Design the housing that carries one drive wheel's axle on a 50 kg indoor robot. Datum: the outer face of a 10 mm side plate, z outward along the axle.

The plate has a recess 66 mm across and 2 mm deep, and four M6 threads on an 84 mm circle. Gearbox screw heads stand up to z 3 within a 60.5 mm circle. A 30 mm coupling reaches z 33; its set screw, at z 27.5, must be reachable with a key. A 32 mm lock nut follows, up to z 44.

Two 6004 bearings (20 × 42 × 12) sit at z 44 to 56 and 83 to 95. The wheel hub's face turns at z 102, and a V-ring for a 50 mm seat must keep dust out there. A cover leaves a 102 mm opening round the housing at the plate.

Worst load: 500 N upward at z 96. Sixty a year.

The two bearings must share one axis, so I turn the housing from 6061 bar and bore both seats at 42 H7 in a single chucking. The inner bearing stops against a 37 mm shoulder at z 44. A circlip in a 44.5 mm groove at z 95.1 holds the outer one.

The second chucking cuts the spigot, 65.96 mm across and 1.8 mm long, which centres the housing in the plate. It also cuts the room inside: 62 mm wide over the gearbox screws, then 44 mm for coupling and nut. A 5 mm hole through the wall at z 27.5 lets the key in.

Outside, a 98 mm flange, 8 mm thick, leads through a cone into a 56 mm barrel. At the barrel's root 500 N × 84 mm = 42 N m, and over 10,700 mm³ that is only 4 MPa. Wall thickness therefore follows from the bearing seats. The nose steps down to 50 mm for the V-ring, with 2 mm left to the hub.

The model, in CadQuery:

```python
"""Bearing housing."""

import cadquery as cq

CLEAR = {2: 2.4, 2.5: 2.9, 3: 3.4, 4: 4.5, 5: 5.5, 6: 6.6, 8: 9}  # clearance holes
SIDE_X = 142
SIDE_T = 10
RECESS_D = 66
RECESS = 2
COUPLING_X = 150
COUPLING_HUB = 11
COUPLING_GAP = 13
BEARING_D = 42
BEARING_W = 12
BEARING_X = (196, 235)
HOUSING_FLANGE_D, HOUSING_FLANGE, HOUSING_PCD, HOUSING_D, NOSE_D, NOSE_X, SEAL_SEAT = 98, 8, 84, 56, 50, 252, 5
CLIP_D = 44.5
CLIP_GROOVE = 1.85
HOUSING_X, AXLE_X = SIDE_X + SIDE_T, COUPLING_X + COUPLING_HUB + COUPLING_GAP

SEAT_Z, NOSE_Z = BEARING_X[0] - HOUSING_X, NOSE_X - HOUSING_X
KEY_HOLE, KEY_HOLE_Z = 5, AXLE_X + COUPLING_HUB / 2 - HOUSING_X
GROOVE_Z = BEARING_X[1] + BEARING_W + 0.1 - HOUSING_X
HOUSING_OUTSIDE = ((NOSE_D / 2 - 0.5, NOSE_Z), (NOSE_D / 2, NOSE_Z - 0.5), (NOSE_D / 2, NOSE_Z - SEAL_SEAT), (HOUSING_D / 2, NOSE_Z - SEAL_SEAT), (HOUSING_D / 2, HOUSING_FLANGE + 4),
                   (HOUSING_D / 2 + 4, HOUSING_FLANGE), (HOUSING_FLANGE_D / 2 - 0.5, HOUSING_FLANGE), (HOUSING_FLANGE_D / 2, HOUSING_FLANGE - 0.5))
HOUSING_SPIGOT = ((RECESS_D / 2 - 0.52, 0.2 - RECESS), (RECESS_D / 2 - 0.02, 0.7 - RECESS), (RECESS_D / 2 - 0.02, 0), (HOUSING_FLANGE_D / 2 - 0.5, 0), (HOUSING_FLANGE_D / 2, 0.5))
HOUSING_ROOM = ((31, 0.2 - RECESS), (31, 4.5), (22, 4.5), (22, SEAT_Z - 3), (18.5, SEAT_Z - 3))
HOUSING_SEAT = ((BEARING_D / 2 + 0.5, NOSE_Z), (BEARING_D / 2, NOSE_Z - 0.5), (BEARING_D / 2, SEAT_Z), (18.5, SEAT_Z))  # 42 H7

clip_groove = cq.Workplane("XY", origin=(0, 0, GROOVE_Z)).circle(CLIP_D / 2).extrude(CLIP_GROOVE)
flange_holes = cq.Workplane("XY").polarArray(HOUSING_PCD / 2, 45, 360, 4).circle(CLEAR[6] / 2).extrude(HOUSING_FLANGE)
key_hole = cq.Workplane("XZ").center(0, KEY_HOLE_Z).circle(KEY_HOLE / 2).extrude(HOUSING_D)  # for the coupling's set screw

housing = (
    cq.Workplane("XZ")
    .polyline(HOUSING_OUTSIDE + HOUSING_SPIGOT[::-1] + HOUSING_ROOM + HOUSING_SEAT[::-1])
    .close()
    .revolve(360, (0, 0, 0), (0, 1, 0))
    .cut(clip_groove)
    .cut(flange_holes)
    .cut(key_hole)
)

result = housing
```
